Under load, the two sloping legs of a crane's end frame try to spread. Two of these parts, one on each side of the frame, hold them together and are also welded to the 114.3 mm square sleeve between them. Measured from the sleeve's axis, a packing piece on each leg offers a flat weld face from 211 to 311 mm out and 63.5 mm high, flush with the sleeve's face. The sleeve ends 33 mm below the packings' middle height. Each part pulls up to 19 kN. The frame is used in damp shops, and 2,000 parts a year are wanted.

This is a plain tension member between flush faces, so flat bar does the job: S355, 50.8 x 6.35 mm, sawn square. The stress is 19,000 / (50.8 x 6.35) = 59 N/mm2.

The packings are 63.5 mm high, so a 50.8 bar leaves a ledge of 6.35 mm above and below. At 610 mm long it also stops 6.35 mm short of each packing's outer end. A fillet weld can then run round the whole end of the bar.

With its middle at the packings' height, the lower edge lies 7 mm above the sleeve's end, which leaves room for a weld there too. The bar needs no holes or bends.

The model, in FreeCAD:

```python
"""Tie, drawn standing on end: its length runs along Z and its height along Y. The origin is at its middle."""

import FreeCAD as App
import Part
from FreeCAD import Vector

TIE_T = 6.35
TIE_H = 50.8
TIE_L = 610
width = TIE_T
height = TIE_H
length = TIE_L

bar = Part.makeBox(width, height, length, Vector(-width / 2, -height / 2, -length / 2))

result = bar
Part.show(result)
```
